In the robot's wrist a pair of mitre gears turns the drive through 90° to the last reducer. You have the shaft between the second gear and that reducer, 300 a year. Measure from the point where the two gears' axes cross, along this shaft.

- Mitre gear: bore 22, with a 6 mm key, its hub ending at 58. The teeth's mean circle has a 25 mm radius and lies at 25.
- Ball bearing: 35 x 72 x 17, from 58 to 75. It alone locates your shaft endways.
- Reducer input: a Ø22 shaft from 104 to a shoulder at 137, with a 6 mm key from 114 to 135. It has its own bearing, from 189 to 199, so the two must not push on each other endways.

The torque is 9.5 N m continuous and 28 at peak, reversing, at up to 3000 rpm. The shaft runs in grease, and the reducer is slid on last, blind.

At the peak the gear pushes with 28 / 0.025 = 1.1 kN, 33 mm in front of the bearing. That is 37 N m, or about 36 MPa in the Ø22 journal at the step, reversing with every turn. It is low, but a step and a keyway sit close by, so the shaft is 42CrMo4.

It is turned in three steps: Ø21.94 for the gear from 27 to 58, a ground seat of Ø35.015 for a light press in the bearing, then Ø42, which gives the bearing a shoulder at 75.

The Ø42 end is also the coupling. A Ø22 socket, 34 mm deep, slides over the reducer's input, and a small chamfer leads it in. The shaft ends at 136, 1 mm short of the input's shoulder, and the socket's floor is 2 mm clear of the input's end, so neither bearing loads the other endways. Sideways they work together: the gear's push acts 41.5 mm in front of the ball bearing's middle, and one ball bearing can't hold those 46 N m. The reducer's bearing, 127.5 mm behind it, takes 46 / 0.1275 = 0.36 kN through the socket, which the reducer's maker must allow.

The socket's keyway is 24 mm long and 2.8 mm deep. In a plain Ø22 bore it would end at 112 against solid metal, and the slotting cutter would have nowhere to run out. So a groove 5 mm wide is turned in the bore first, from 107 to 112. The keyway's corners reach Ø28.2, so the groove is Ø29; it leaves a wall of 6.5 mm. The gear's key has a milled seat 20 mm long.

The part in build123d (millimetres):

```python
"""Mitre shaft."""

from typing import NamedTuple
from build123d import *

LEAD_IN = 0.8  # chamfer at the mouth of each seat
PLAY = 0.06
BEARING_FIT = 0.015
PULLEY_Y = 130
PULLEY_LENGTH = 35
J6_FACE = 215
MITRE_BEARING = (35, 72, 17)
MITRE_BACK = 58
MITRE_HUB = 42
KEY = {22: (6, 2.8), 35: (10, 3.3)}  # DIN 6885: width, depth in the hub


def evenly(count, first=0.0):
    return [first + 360 * k / count for k in range(count)]


class Motor(NamedTuple):
    """A flange servo with brake and absolute encoder; its face is z = 0 and its shaft points to +z."""
    name: str
    square: float
    length: float
    flange: float
    pilot: float
    circle: float
    bolt: int
    shaft: int
    reach: float
    kg: float


class Reducer(NamedTuple):
    """A two-stage cycloidal unit; its output face is z = 0 and its body lies below."""
    name: str
    ratio: float
    length: float
    body: float
    flange: tuple  # diameter, depth of its top, depth of its underside
    case_bolts: tuple  # size, circle, angles
    carrier: float
    bore: float
    carrier_bolts: tuple  # size, [(circle, angles), ...]
    dowel: tuple  # circle, angle
    seal: int  # bore of the O-ring in its output face
    kg: float
    grease: float = 0
    shares: tuple = (0.28, 0.67, 0.05)  # of its mass: case, carrier, input
    drop: float = 8  # its case ends so far behind its output face


SMALL = Motor("AC servo motor 400 V 2 kW, 9.5 N m at 2000 rpm, 28 peak, 3000 rpm top, 24 V brake 20 N m, absolute encoder, thermal protector", 130, 180, 12, 110, 145, 8, 22, 50, 8.4)
R6 = Reducer("sealed cycloidal reducer with input shaft, 81 to 1, 600 N m, 1500 peak", 81, 74, 158, (189, 41, 59), (8, 174, evenly(12, 15)), 140, 40, (10, [(76, evenly(8, 22.5))]), (116, 0), 93, 9.3)
WAY = {"+X": (1, 0, 0), "-X": (-1, 0, 0), "+Y": (0, 1, 0), "-Y": (0, -1, 0), "+Z": (0, 0, 1), "-Z": (0, 0, -1)}
ADD = Mode.ADD
CUT = Mode.SUBTRACT


def facing(up, at=(0, 0, 0), turn=0):
    """A place whose z points along up; its x is the piece's x, or y where up lies along x."""
    return Plane(at, (0, 1, 0) if "X" in up else (1, 0, 0), WAY[up]).location * Rot(0, 0, turn)


def across(axis, along):
    """The plane square to an axis; its u, v are y, z for X; x, z for Y; x, y for Z."""
    return {"X": Plane.YZ.offset(along), "Y": Plane.XZ.offset(-along), "Z": Plane.XY.offset(along)}[axis]


def raised(sketch, axis, a, b, mode):
    extrude(across(axis, a) * sketch, amount=b - a, dir=WAY["+" + axis], mode=mode)


def oblong(w, h, radius=0, at=(0, 0), turn=0):
    with BuildSketch(mode=Mode.PRIVATE) as sketch:
        with Locations(Location(at, turn)):
            if 2 * radius >= min(w, h):
                Circle(w / 2) if w == h else SlotOverall(max(w, h), min(w, h), rotation=90 * (h > w))
            else:
                RectangleRounded(w, h, radius) if radius else Rectangle(w, h)
    return sketch.sketch


def slab(axis, w, h, a, b, at=(0, 0), radius=0, turn=0, mode=ADD):
    raised(oblong(w, h, radius, at, turn), axis, a, b, mode)


def spun(profile, axis="Z", at=(0, 0, 0), mode=ADD):
    """Revolves a closed profile of (diameter, place along the axis)."""
    plane = Plane(facing("+" + axis, at))
    face = Face(Wire.make_polygon([plane.from_local_coords((d / 2, 0, z)) for d, z in profile]))
    revolve(face, Axis(plane.origin, plane.z_dir), mode=mode)


def steps(*rows, edge=LEAD_IN):
    """One side of a turned profile from rows of (diameter, from, to); both ends and each outer corner are chamfered. A negative edge makes it a bore."""
    points = []
    for k, (d, a, b) in enumerate(rows):
        first, last = (not 0 <= j < len(rows) or (d - rows[j][0]) * edge > 2 * edge * edge for j in (k - 1, k + 1))
        points += [(d - 2 * edge, a), (d, a + abs(edge))] if first else [(d, a)]
        points += [(d, b - abs(edge)), (d - 2 * edge, b)] if last else [(d, b)]
    return points


class Turned(NamedTuple):
    """Outside and bore as (diameter, z), both with z rising."""
    outside: list
    bore: list = []

    def profile(self):
        a, b = self.outside[0][1], self.outside[-1][1]
        inner = self.bore or [(0, a), (0, b)]
        return self.outside + [(0, b)] * (inner[-1][1] < b) + inner[::-1] + [(0, a)] * (inner[0][1] > a)


class Seat(NamedTuple):
    """A milled face, recess or bore that opens toward up. at: the middle of its floor; band: the width of metal inside its outline, if not all."""
    name: str
    up: str
    at: tuple
    size: object  # a diameter, or (width, height, corner radius)
    depth: float
    band: float = 0
    fit: str = ""  # "bore" or "spigot": that wall is finished and has a lead-in; "mouth": only the lead-in, of a bore that is cut from its other end
    turn: float = 0  # of an oblong about up

    @property
    def shape(self):
        return self.size if isinstance(self.size, tuple) else (self.size, self.size, self.size / 2)

    def room(self):
        w, h, r = self.shape
        face = oblong(w, h, r).face()
        if self.band:
            face = Face(face.outer_wire(), [oblong(w - 2 * self.band, h - 2 * self.band, max(r - self.band, 0)).face().outer_wire()])
        solid = Solid.extrude(face, (0, 0, self.depth))
        if self.fit and w == h:
            r, lean = (r - self.band, -LEAD_IN) if self.fit == "spigot" else (r, LEAD_IN)
            corner = Face(Wire.make_polygon([(r - lean, 0, self.depth - 2 * LEAD_IN), (r + lean, 0, self.depth), (r - lean, 0, self.depth)]))
            solid = solid.fuse(Solid.revolve(corner, 360, Axis.Z))
        elif self.fit:
            mouth = [Pos(0, 0, self.depth - LEAD_IN + lean) * oblong(w + 2 * lean, h + 2 * lean, r + lean).wire() for lean in (-LEAD_IN, LEAD_IN)]
            solid = solid.fuse(Solid.make_loft(mouth, ruled=True))
        return solid.moved(facing(self.up, self.at, self.turn))


def machine(seats=(), holes=()):
    for seat in seats:
        add(seat.room(), mode=CUT)
    if holes:
        add([room for h in holes for room in h.rooms()], mode=CUT)


def keyway(shaft, a, b):
    width, deep = KEY[shaft]
    slab("Z", shaft / 2 + deep, width, a, b, at=((shaft / 2 + deep) / 2, 0), mode=CUT)


MITRE_NOSE = 27
KEY_LENGTH, KEY_DEEP = 20, 3.5
CROSS_KEYS = ((MITRE_NOSE + MITRE_BACK) / 2, PULLEY_Y + PULLEY_LENGTH / 2)
INPUT_REACH, INPUT_KEY = 34, 24  # depth of the socket for the reducer's input, and length of its keyway
RUN_OUT = (29, 5)  # groove behind that keyway, where the slotting cutter runs out: diameter, width
J6_SHOULDER, MITRE_END_PLAY = R6.length + 4, 1
MITRE_END = J6_FACE - J6_SHOULDER - MITRE_END_PLAY
MITRE_SHAPE = Turned(steps((SMALL.shaft - PLAY, MITRE_NOSE, MITRE_BACK), (MITRE_BEARING[0] + BEARING_FIT, MITRE_BACK, MITRE_BACK + MITRE_BEARING[2]), (MITRE_HUB, MITRE_BACK + MITRE_BEARING[2], MITRE_END), edge=0.5),
                     [(0, MITRE_END - INPUT_REACH), (SMALL.shaft, MITRE_END - INPUT_REACH), (SMALL.shaft, MITRE_END - INPUT_KEY - RUN_OUT[1]), (RUN_OUT[0], MITRE_END - INPUT_KEY - RUN_OUT[1]),
                      (RUN_OUT[0], MITRE_END - INPUT_KEY), (SMALL.shaft, MITRE_END - INPUT_KEY), (SMALL.shaft, MITRE_END - 0.5), (SMALL.shaft + 1, MITRE_END)])


def key_seat(z):
    return Seat("keyway", "+X", (SMALL.shaft / 2 - KEY_DEEP, 0, z), (KEY[SMALL.shaft][0], KEY_LENGTH, KEY[SMALL.shaft][0] / 2), KEY_DEEP)


with BuildPart() as shaft:
    spun(MITRE_SHAPE.profile())
    machine([key_seat(CROSS_KEYS[0])])
    keyway(SMALL.shaft, MITRE_END - INPUT_KEY, MITRE_END)

result = shaft.part
```
